- Fixed axle of a hub-motor wheel, held at one end only. The wheel turns on it, and it must drop out downward with its cable attached.
- Positions in mm from the tyre's middle, inboard positive.
- Bearing 6002 (15 bore): −22 to −13.
- Motor stator, 22 bore: −8 to 10, keyed 6 mm wide; 25 N m peak.
- Brake, 20 bore: 21 to 37, same key; 8 N m.
- Bearing 6904 (20 bore): 37 to 46. Lip seal on 20 mm: 46.5 to 53.5.
- Leg: a 10 mm steel plate from 55 to 65, with a slot 14.25 wide, open downward. Its closed top is an arc of 16.3 diameter about the axle, no wider than the slot.
- An 8 mm cable comes in at the inboard end and its cores leave at 16, between stator and brake.
- Worst load: 490 N down at the tyre's middle with 206 N sideways at the ground, radius 101.5.
- Puddles cover it.
- 200 a year.

The diameters step down from a 26 mm collar both ways, so stator and brake go on from opposite ends and stop against it. It is turned from 42CrMo4. The seal's track is induction hardened, and the bearing and stator seats are ground.

The inboard end is M16 × 1.5 with two flats 14 mm across. They stop it turning in the leg's slot, and once the nut is loose the wheel drops out.

A 9 mm blind bore takes the cable and ends at 11, so water can't run on to the outer bearing. An 8 mm cross hole at 16 lets the cores out through the thick collar. The bore's mouth widens to 10 mm for a rubber bung.

Bending peaks at the leg's face: 490 × 55 + 206 × 101.5 = 48 N m. On 16 mm with flats and bore, about 358 mm³, that is 134 MPa, which the steel carries easily.

Bearing journals are 0.014 mm under size, so the inner rings slide on. The stator's seat is 22.04 mm, a press fit beside its key. Zinc protects the rest.

The part in OpenSCAD (millimetres):

```openscad
// Axle.

$fn = 96;
eps = 0.01;

LEG_Y = 55;
AXLE_END = 76;
AXLE_FLATS = 14;
AXLE_BORE = 9;
AXLE_FLOOR = 11;
AXLE_PORT = 8;
AXLE_PORT_Z = 16;
BUNG_SEAT = 10;
BUNG_L = 10;
BRAKE_Z = 21;
SHAFT_FIT = -0.007;

// The point at p's chamfer distance from p towards q.
function towards(p, q) =
    let (a = [p[0], p[1]], b = [q[0], q[1]])
    a + p[2] * (b - a) / norm(b - a);

// A closed outline; a third number at a corner chamfers it.
function chamfered(points) =
    let (n = len(points))
    [for (k = [0 : n - 1])
        let (p = points[k])
        each len(p) > 2
            ? [towards(p, points[(k + n - 1) % n]), towards(p, points[(k + 1) % n])]
            : [p]];

OUTER_JOURNAL = 15 / 2 + SHAFT_FIT;
INNER_JOURNAL = 20 / 2 + SHAFT_FIT;
STATOR_SEAT = 22.04 / 2;
OUTER_SHOULDER = -12.8;  // leaves the wheel 0.2 of end float
AXLE_SECTION = [
    [0, -22], [OUTER_JOURNAL, -22, 0.5], [OUTER_JOURNAL, OUTER_SHOULDER],
    [10, OUTER_SHOULDER, 0.3], [10, -9], [STATOR_SEAT, -8], [STATOR_SEAT, 10],
    [13, 10, 0.3], [13, BRAKE_Z, 0.3],
    [INNER_JOURNAL, BRAKE_Z], [INNER_JOURNAL, LEG_Y, 0.5], [8, LEG_Y], [8, AXLE_END, 1],
    [BUNG_SEAT / 2, AXLE_END, 0.5], [BUNG_SEAT / 2, AXLE_END - BUNG_L],
    [AXLE_BORE / 2, AXLE_END - BUNG_L], [AXLE_BORE / 2, AXLE_FLOOR], [0, AXLE_FLOOR]
];
STATOR_KEY = [6, 14, 1, 7.5];  // DIN 6885 for the 22 seat: width, length, middle along the axle, floor from the axis
KEY_SHIFTS = [[0, 0, 0], [-1, 0, 27.5]];  // the same key holds the brake on the 20 seat

module key_outline() {
    width = STATOR_KEY[0];
    length = STATOR_KEY[1];
    hull()
        for (x = [-1, 1] * (length - width) / 2)
            translate([x, 0]) circle(d = width);
}

module key_slot() {
    translate([STATOR_KEY[3], 0, STATOR_KEY[2]])
        rotate([0, 90, 0])
            linear_extrude(6) key_outline();
}

module axle() {
    difference() {
        rotate_extrude() polygon(chamfered(AXLE_SECTION));  // M16 x 1.5 at the inboard end

        for (x = [-AXLE_FLATS / 2 - 4, AXLE_FLATS / 2])
            translate([x, -8, LEG_Y])
                cube([4, 16, AXLE_END - LEG_Y + eps]);

        for (shift = KEY_SHIFTS)
            translate(shift) key_slot();

        // the cable's way to the stator
        translate([0, 0, AXLE_PORT_Z])
            rotate([0, 90, 0])
                cylinder(d = AXLE_PORT, h = 13 + eps);
    }
}

axle();
```
